A warning lamp stands beside a robot's base, just above the floor, and needs a support. The base offers a vertical machined face with two M6 threads, 32 mm apart and 24 mm above the floor. The lamp is 104 mm across and weighs 0.31 kg. Its axis is vertical, 67 mm out from that face and 98 mm along it from the midpoint of the threads. Its underside lies 10 mm above the floor and has two M5 threads, 64 mm apart, on a line parallel to the face. Boots and brooms will knock it. Make 200 a year.

There are only 10 mm under the lamp, and they must hold both the support and the heads of the lamp's screws. A 4 mm sheet leaves 6 mm, and an M5 head takes 5, so the heads clear the floor by 1 mm. That rules out a thicker sole.

I cut the bracket from S235 by laser and bend it once. A leg 60 mm wide and 30 high stands against the base, with its two holes 18 mm above the sole's underside. The sole sweeps sideways from the leg and ends in a 58 mm wide pad under the lamp, narrower than the lamp itself, so little of it sticks out to catch a boot. The weight is trivial; the 4 mm is there for kicks. The pad's outer corners are rounded.

The part in CadQuery (millimetres):

```python
"""Beacon bracket, drawn where it sits on the robot: the floor is z = 0, the base's face is y = -328 with the lamp on its -y side, and the midpoint of the threads is at x = 220."""

import cadquery as cq

CLEAR = {5: 5.5, 6: 6.6}      # clearance holes for ISO coarse threads
FOOT = 660
BEACON_AT = (318, -395)

BEACON_WALL = 2 - FOOT / 2
BEACON_BOLTS = [(204, 24), (236, 24)]

BEACON_BRACKET, BRACKET_Z = (60, 30, 4), 6        # width, leg, sheet
BEACON_CORNER = (220, BEACON_WALL, BRACKET_Z)
BEACON_SOLE = ((34, -30, 10), (96, 68, 20), (96, 146, 28), (38, 146, 28), (38, 60, 10), (22, 30, 6))        # outward from the base, and along it
BEACON_STUDS = [(BEACON_AT[0] + x, BEACON_AT[1]) for x in (-32, 32)]

wide, leg, thick = BEACON_BRACKET
foot = 3 * thick

# An L with its outer corner at the origin: the foot along +x, the leg along +z.
angle = (
    cq.Workplane("XZ", origin=(0, wide / 2, 0))
    .polyline([(0, 0), (foot, 0), (foot, thick), (thick, thick), (thick, leg), (0, leg)])
    .close()
    .extrude(wide)
)
angle = angle.edges(cq.selectors.NearestToPointSelector((0, 0, 0))).fillet(2 * thick)
angle = angle.edges(cq.selectors.NearestToPointSelector((thick, 0, thick))).fillet(thick)

sole = (
    cq.Workplane("XY")
    .polyline([(foot, -wide / 2), *[(x, y) for x, y, radius in BEACON_SOLE], (foot, wide / 2)])
    .close()
    .extrude(thick)
)
for x, y, radius in BEACON_SOLE:
    sole = sole.edges(cq.selectors.NearestToPointSelector((x, y, thick / 2))).fillet(radius)

bracket = (
    angle.union(sole)
    .rotate((0, 0, 0), (0, 0, 1), -90)
    .translate(BEACON_CORNER)
)
bracket = (
    bracket
    .copyWorkplane(cq.Workplane("XZ", origin=(0, BEACON_WALL - thick, 0)))
    .pushPoints(BEACON_BOLTS)
    .hole(CLEAR[6], thick + 1)
    .copyWorkplane(cq.Workplane("XY", origin=(0, 0, BRACKET_Z + thick)))
    .pushPoints(BEACON_STUDS)
    .hole(CLEAR[5], thick + 1)
)

result = bracket
```
